- White top cover of a palm-sized quadcopter; 100,000 a year.
- Datum: centre of the rim plane, z up. The rim sits on an X-shaped board with arms about 8 mm wide.
- Motors: four, 6 mm across, upright at (±17, ±17), tops at z 4.9. A 3.3 mm propeller hub turns above each, from z 5.6. Blades sweep above z 8.5.
- Black side panels: one on each of ±x and ±y, 15.9 mm wide. The inner edge is an arc of radius 9.4 centred 16.8 from the datum. A web joins them, top at z 5.9.
- Screws: four, 1.2 mm, from below, 16.5 out on the diagonals, tips at z 2.9.
- Lower shell's clip bars: at each arm's end, 5.1 outside the motor axis, underside at z 1.1, 4.9 mm clear between legs.
- Lamp: 1.1 mm light path at (-5.3, 9.2).
- Recorder board: under the crown, top at z 3.8. Its ribbon socket rises to z 4.8.
- Loads: 30 N thumb on the centre; 8 N knock across a motor housing.

The lugs, screw bosses and motor housings make one ABS moulding with walls of about 1 mm. The crown is 2 mm thick and rises 8.5 mm, between the circles that the blades sweep.

For the thumb, ribs 0.65 mm thick cross under the crown. At the centre they stop 0.05 mm above the panels' web, so a press soon shares its load with it. Under a crown 1 mm thick, I estimate that a rib would reach its lasting limit near 12 N and miss the 30 N press. So the crown is 2 mm thick to 12 mm out, and thins to about 1 mm at the screws, where it bends little. At 8 mm out, where the crown is 6.6 mm wide and a rib 0.9 mm deep, that lifts the section modulus at the rib's edge from 0.8 to 3.1 mm³. The strength more than triples, to over 36 N by the same estimate.

The added thickness is all on the outside and weighs about 0.35 g. The blades sweep no nearer the centre than 9 mm, where the crown is 8 mm high and at least 0.5 mm below them. Its edges stand about 1 mm above the black panels. The mould is fed at the crown, since its thick middle sets last. The 8 N knock needs a test.

Each housing has a roof 0.25 mm over the motor and a 4 mm hole, which leaves 0.35 mm round the hub. The screws bite in 2.8 mm bosses with 1 mm pilot holes. A lug 3.6 mm wide at each arm's end reaches 5.4 mm from the motor axis, so the clip bar catches it by 0.3 mm. The four scallops clear the black panels by 0.1 mm, and a notch 0.4 mm deep in the edge of one scallop passes the lamp's light.

The model, in FreeCAD:

```python
"""Upper shell. Its rim, the datum plane, is at z = 12.8 here."""

import math
import FreeCAD as App
import Part
from FreeCAD import Vector

MOTOR_XY = 17
ARM = MOTOR_XY * math.sqrt(2)
ARM_TURNS = (45, 135, 225, 315)
WALL = 0.9  # least wall in ABS
CURVED_WALL = 1
DRAFT = 1
SLOPE = math.tan(math.radians(DRAFT))
PLAY = 0.05  # in and round bought parts
FIT = 0.1  # on each side of a moulded face
BOARD_T = 0.8
BOARD_Z = 12  # rim of the lower shell
SEAM_Z = BOARD_Z + BOARD_T  # rim of the upper shell
RIM = [(7.9, 7.9), (11, 5.4), (14.6, 3.75), (17.5, 4.1), (20.4, 3.9), (24, 3.2)]  # u, half width
CROWN = [(0, 7.5), (7.5, 7.1), (15, 6.1), (24, 4.4)]  # u, height over the rim if the crown were 1 mm thick; the room inside follows it
CROWN_TOP = [(0, 8.5), (7.5, 8.1), (12, 7.5), (18, 5.45), (24, 4.4)]  # u, height over the rim: 2 mm thick over the ribs, thinning to 1 mm at the screws
CROWN_FULL = 2.3  # 2 is an ellipse, more is squarer
ARM_END, END_FULL = 22.8, 22
CROWN_LEVELS = (0, 0.13, 0.26, 0.39, 0.5, 0.59, 0.66, 0.72, 0.77, 0.815, 0.855, 0.89, 0.925, 0.955, 0.98, 0.993, 0.999)
MOTOR_L = 12
MOTOR_Z = 5.7
MOTOR_TOP = MOTOR_Z + MOTOR_L
BORE_R, ROOF_Z = 3.075, MOTOR_TOP + 0.25  # room for the can in the shells
POD_R, POD_TOP = 5, ROOF_Z + WALL
POD_BELLY, POD_SHOULDER = (4.8, 14.8), (4.3, 16.6)  # r, z
COLLAR_R, COLLAR_Z, COLLAR_ROUND = 4.05, 17.2, 0.85
HUB_HOLE_R = 2
POD_BLEND = 0.6
LUG_R, LUG_W, LUG_H = 5.4, 3.6, 0.9
SCREW_U = 16.5
PILOT_D = 1
PILOT_TOP = 17.5
BOSS_D = 2.8
FLANK = [(6, 19.7), (9.7, 18.5), (10.8, 16.8), (11.35, SEAM_Z)]  # distance from the centre, z
SCALLOP_Y, SCALLOP_R, SCALLOP_W, SCALLOP_ROUND = 7.4, 9.4, 15.9, 2.2
WEB_TOP = 18.7
SPINE_T, SPINE = 0.65, [(3.4, WEB_TOP + PLAY), (4.6, 18), (8, 18), (12, 18.6)]  # u, z of a rib under each arm of the crown
LAMP_XY, LAMP_D = (-5.3, 9.2), 1.1
RECORDER_Z = 15.8  # over the flight board, under the crown
RECORDER_TOP = RECORDER_Z + BOARD_T

ORIGIN, UP = Vector(0, 0, 0), Vector(0, 0, 1)


def on_arms(shape, u):
    """One copy on each arm, x pointing outward."""
    return [shape.translated(Vector(u, 0, 0)).rotated(ORIGIN, UP, turn) for turn in ARM_TURNS]


def faired(rows, x):
    """A smooth curve through rows of (x, y), level at both ends."""
    x = min(max(x, rows[0][0]), rows[-1][0] - 1e-9)
    k = sum(row[0] <= x for row in rows) - 1
    rates = [0, *((c[1] - a[1]) / (c[0] - a[0]) for a, c in zip(rows, rows[2:])), 0]
    (x0, y0), (x1, y1) = rows[k], rows[k + 1]
    t, step = (x - x0) / (x1 - x0), x1 - x0
    return (1 + 2 * t) * (1 - t) ** 2 * y0 + t * t * (3 - 2 * t) * y1 + step * t * (1 - t) * ((1 - t) * rates[k] - t * rates[k + 1])


def contour(heights, full, level, wall=0.0):
    """Points round the body, level away from its rim and wall inside its skin."""
    girths = [(math.hypot(u, v), 2 * u * v) for u, v in RIM]

    def spread(r):  # 1 between two arms, 0 on an arm's middle line
        left = 1 - (level / (faired(heights, r) - wall)) ** full - (r / (ARM_END - wall)) ** END_FULL
        return max(left, 0) ** (1 / full) * (faired(girths, r) - 2 * r * (wall + SLOPE * level)) / r**2

    def reach(goal):
        near, far = 0.01, ARM_END
        for _ in range(40):
            middle = (near + far) / 2
            near, far = (middle, far) if spread(middle) > goal else (near, middle)
        return far

    waist, tip, steps = reach(1), reach(0), 8
    radii = [waist + (tip - waist) * math.sin(math.pi / 2 * k / steps) ** 2 for k in range(steps + 1)]
    eighth = [(r, math.degrees(math.asin(min(spread(r), 1))) / 2) for r in radii]
    quarter = [(r, -a) for r, a in eighth] + eighth[-2:0:-1]
    return [(r * math.cos(math.radians(turn + a)), r * math.sin(math.radians(turn + a))) for turn in ARM_TURNS for r, a in quarter]


def contour_wire(points, z=0):
    curve = Part.BSplineCurve()
    curve.interpolate(
        Points=[Vector(x, y, z) for x, y in points],
        PeriodicFlag=True,
        Parameters=[float(k) for k in range(len(points) + 1)],
    )
    return Part.Wire([curve.toShape()])


def body(wall=0.0):
    """The X above the board, lofted through its contours; with a wall, the room inside it."""
    heights = CROWN if wall else CROWN_TOP
    depth = heights[0][1] - wall
    wires = [contour_wire(contour(heights, CROWN_FULL, level * depth, wall), SEAM_Z + level * depth) for level in CROWN_LEVELS]
    return Part.makeLoft(wires, True, False, False, 8)


def turned(points):
    """A ring or plug about z from its half section (r, z)."""
    section = Part.makePolygon([Vector(r, 0, z) for r, z in [*points, points[0]]])
    return Part.Face(section).revolve(ORIGIN, UP, 360)


def drafted(length, width, z0, z1, taper=DRAFT, at=(0, 0)):
    """A block that has its size at z0 and narrows toward z1."""
    wires = []
    for inset, z in ((0, z0), (abs(z1 - z0) * math.tan(math.radians(taper)), z1)):
        x, y = length / 2 - inset, width / 2 - inset
        corners = [(-x, -y), (x, -y), (x, y), (-x, y), (-x, -y)]
        wires.append(Part.makePolygon([Vector(at[0] + a, at[1] + b, z) for a, b in corners]))
    return Part.makeLoft(wires, True, True)


def pin(d, z0, z1, taper=DRAFT):
    """A round pin that has its size at z0 and narrows toward z1."""
    height = z1 - z0
    return Part.makeCone(d / 2, d / 2 - height * math.tan(math.radians(taper)), height, Vector(0, 0, z0))


def scallop_plan(grow, back, z):
    """The outline of the side panel on +y, with its two corners rounded."""
    half, centre = SCALLOP_W / 2 + grow, SCALLOP_Y + SCALLOP_R
    radius, rounding = SCALLOP_R + grow, SCALLOP_ROUND + grow
    x = half - rounding  # centre of the rounding
    y = centre - math.sqrt((radius - rounding) ** 2 - x**2)
    angle = math.atan2(y - centre, x)
    touch_x, touch_y = radius * math.cos(angle), centre + radius * math.sin(angle)
    mid_x, mid_y = x + rounding * math.cos(angle / 2), y + rounding * math.sin(angle / 2)
    return Part.Wire([
        Part.LineSegment(Vector(half, back, z), Vector(-half, back, z)).toShape(),
        Part.LineSegment(Vector(-half, back, z), Vector(-half, y, z)).toShape(),
        Part.Arc(Vector(-half, y, z), Vector(-mid_x, mid_y, z), Vector(-touch_x, touch_y, z)).toShape(),
        Part.Arc(Vector(-touch_x, touch_y, z), Vector(0, SCALLOP_Y - grow, z), Vector(touch_x, touch_y, z)).toShape(),
        Part.Arc(Vector(touch_x, touch_y, z), Vector(mid_x, mid_y, z), Vector(half, y, z)).toShape(),
        Part.LineSegment(Vector(half, y, z), Vector(half, back, z)).toShape(),
    ])


def scallop(grow=0.0):
    """The plan of the side panel on +y, drawn upward with draft."""
    height = CROWN_TOP[0][1] + 0.5
    inset = SLOPE * height
    return Part.makeLoft([scallop_plan(grow, 14.5, SEAM_Z), scallop_plan(grow - inset, 14.5 - inset, SEAM_Z + height)], True, True)


def lamp_hole():
    """The recording lamp shines up where shell and side panel meet; this notches the shell's edge."""
    return pin(LAMP_D + 0.1, RECORDER_Z, FLANK[0][1] + 1.5).translated(Vector(*LAMP_XY, 0))


def upper_skin():
    outline = [(COLLAR_R, COLLAR_Z), (COLLAR_R - 0.05, POD_TOP), (0, POD_TOP), (0, SEAM_Z), (POD_R, SEAM_Z)]
    flank = Part.BSplineCurve()
    flank.interpolate([Vector(r, 0, z) for r, z in ((POD_R, SEAM_Z), POD_BELLY, POD_SHOULDER, (COLLAR_R, COLLAR_Z))])
    section = Part.Wire(Part.makePolygon([Vector(r, 0, z) for r, z in outline]).Edges + [flank.toShape()])
    pod = Part.Face(section).revolve(ORIGIN, UP, 360)
    pod = pod.makeFillet(COLLAR_ROUND, [e for e in pod.Edges if abs(e.BoundBox.ZMin - POD_TOP) < 1e-3 and isinstance(e.Curve, Part.Circle)])

    # the clip loop hooks over it
    lug = pin(2 * LUG_R, SEAM_Z, SEAM_Z + LUG_H).rotated(ORIGIN, UP, 180)
    lug = lug.common(drafted(LUG_R, LUG_W, SEAM_Z, SEAM_Z + 2 * LUG_H, at=(POD_R, 0)))

    skin = body().multiFuse(on_arms(pod, ARM)).removeSplitter()
    lofted = max((f for f in skin.Faces if isinstance(f.Surface, Part.BSplineSurface)), key=lambda f: f.Area)
    blended = [e for e in lofted.Edges if e.CenterOfMass.z > SEAM_Z + 0.1 and math.hypot(e.CenterOfMass.x, e.CenterOfMass.y) > ARM - POD_R - 1]
    skin = skin.makeFillet(POD_BLEND, blended)
    return skin.multiFuse(on_arms(lug, ARM)).removeSplitter()


def upper_hollow():
    pod = turned([(0, SEAM_Z), (POD_R - CURVED_WALL, SEAM_Z), (POD_BELLY[0] - CURVED_WALL, POD_BELLY[1]), (BORE_R + 0.03, POD_SHOULDER[1]), (BORE_R, ROOF_Z),
                  (HUB_HOLE_R + 0.02, ROOF_Z), (HUB_HOLE_R, POD_TOP + 0.5), (0, POD_TOP + 0.5)])
    crown = SEAM_Z + CROWN[0][1]

    profile = [(-u, z) for u, z in reversed(SPINE)] + SPINE + [(SPINE[-1][0], crown + 1), (-SPINE[-1][0], crown + 1)]
    profile.append(profile[0])
    rib = Part.Face(Part.makePolygon([Vector(u, -SPINE_T, z) for u, z in profile])).extrude(Vector(0, 2 * SPINE_T, 0))
    spine = drafted(2 * SCREW_U, SPINE_T, crown, RECORDER_TOP, taper=DRAFT / 2).common(rib)

    # screw bosses
    boss = pin(BOSS_D, SEAM_Z, crown, taper=-DRAFT / 2)
    pilot = turned([(0, SEAM_Z), (PILOT_D / 2 + 0.15, SEAM_Z), (PILOT_D / 2, SEAM_Z + 0.15), (PILOT_D / 2 - 0.03, PILOT_TOP), (0, PILOT_TOP)])

    hollow = body(CURVED_WALL).multiFuse(on_arms(pod, ARM)).removeSplitter()
    hollow = hollow.cut(on_arms(boss, SCREW_U) + on_arms(spine, 0)[:2])
    panel = scallop(FIT)
    panels = [panel.rotated(ORIGIN, UP, turn) for turn in (0, 90, 180, 270)]
    return hollow.multiFuse(on_arms(pilot, SCREW_U) + panels + [lamp_hole()])


skin = upper_skin()
hollow = upper_hollow()

result = skin.cut(hollow).removeSplitter()
Part.show(result)
```
